A gas-charged oil cylinder helps a robot's shoulder carry its arm by pulling. Its rod is wanted. Distances are from the piston's front face.
- Piston: 24 mm long, threaded M20 × 1.5, with a seat for an O-ring of 17.3 × 2.2 mm at its front face.
- End eye: its foot stands at 408 mm, with an M20 × 1.5 thread 27 mm deep.
- Seal, plain bush and wiper, all for a 31.75 mm rod. With the rod fully in, its last 48 mm stay outside the wiper.
- Oil up to 245 bar on 1773 mm², a pull of 43 kN that varies with every stroke of up to 251 mm. It never pushes.
- The rod runs without a cover, in dust and splashes, three shifts a day.
- Both threads are locked with adhesive and must be tightened without marking the running surface.
- 300 a year.

Seals last only on a hard, smooth rod, and this one runs bare. So I start from ground, hardened shafting of 31.75 mm, grind it down to 31.72 mm, turn only its ends, and add 15 µm of hard chrome against rust and grit, which brings it back to 31.75 mm.

The rod is 408 mm between shoulders. Each end carries a 24 mm stud, M20 × 1.5, with a thread relief of 3 mm at the shoulder. The relief, 17.6 mm thick, is the weakest section: 43 kN over 243 mm² is 180 MPa. At the piston's end it also holds the O-ring that keeps oil out of the thread. The pull varies with every stroke, and a crack would start in a sharp corner, so both corners of each relief have a radius of 0.8 mm. The O-ring has room for them. At the shoulder the radius ends 19.2 mm wide, and the eye's thread, 18.4 mm inside, would touch it before the eye is seated. So I ask the eye's designer for a countersink of 21 mm. A slim cone at each shoulder leads the rod through its seals.

To tighten the threads, a fitter needs a grip that isn't the running surface. An 8 mm cross hole takes a tommy bar. It sits 14 mm from the eye's shoulder, so even with the rod fully in it stays 29 mm outside the wiper and can't cut its lip in service. At assembly sharp edges would: the rod goes in with the eye's end first, so the lips of seal and wiper cross the hole. Its edges are therefore rounded to 1 mm, and polished before the chrome goes on.

The rod is only pulled, so buckling doesn't set its thickness.

CAD program (FreeCAD, mm):

```python
"""Piston rod."""

import FreeCAD as App
import Part
from FreeCAD import Vector

ROD = 31.75
ROD_LENGTH = 408
PISTON_LENGTH = 24
ROD_THREAD = (20, 1.5)
RELIEF_RADIUS, HOLE_RADIUS = 0.8, 1  # in the reliefs' corners; on the edges of the hole, which are polished before the chrome goes on
X = Vector(1, 0, 0)
Z = Vector(0, 0, 1)


def turned(outer):
    """Revolves an outer contour, with z rising, about the z axis."""
    contour = [(0, outer[0][1]), *outer, (0, outer[-1][1]), (0, outer[0][1])]
    profile = Part.makePolygon([Vector(0, r, z) for r, z in contour])  # so that the seam of its surface misses the hole
    return Part.Face(profile).revolve(Vector(0, 0, 0), Z, 360)


def stud(d, pitch, length):
    """The contour of a threaded end, from z = -length up to its shoulder at 0, with a relief of two pitches."""
    root = d / 2 - 0.8 * pitch
    return [(root, -length), (d / 2, 0.8 * pitch - length), (d / 2, -2 * pitch), (root, -2 * pitch), (root, 0)]


ROD_STUD = PISTON_LENGTH
ROD_END = [*stud(*ROD_THREAD, ROD_STUD), (ROD / 2 - 1, 0), (ROD / 2, 3)]
ROD_SHAPE = ROD_END + [(r, ROD_LENGTH - z) for r, z in ROD_END[::-1]]
ROD_HOLE = Part.makeCylinder(8 / 2, ROD + 2, Vector(-ROD / 2 - 1, 0, ROD_LENGTH - 14), X)  # for a tommy bar

piston_rod = turned(ROD_SHAPE).cut(ROD_HOLE)
hole_edges = [e for e in piston_rod.Edges if abs(e.CenterOfMass.x) > ROD / 4]  # only the hole's edges lie so far out along x
piston_rod = piston_rod.makeFillet(HOLE_RADIUS, hole_edges)

necks = [e for e in piston_rod.Edges if isinstance(e.Curve, Part.Circle) and abs(e.Curve.Radius - ROD_END[4][0]) < 0.01]
necks.sort(key=lambda e: e.CenterOfMass.z)
piston_rod = piston_rod.makeFillet(RELIEF_RADIUS, necks[1:-1])  # the first and the last are the studs' ends

result = piston_rod
Part.show(result)
```
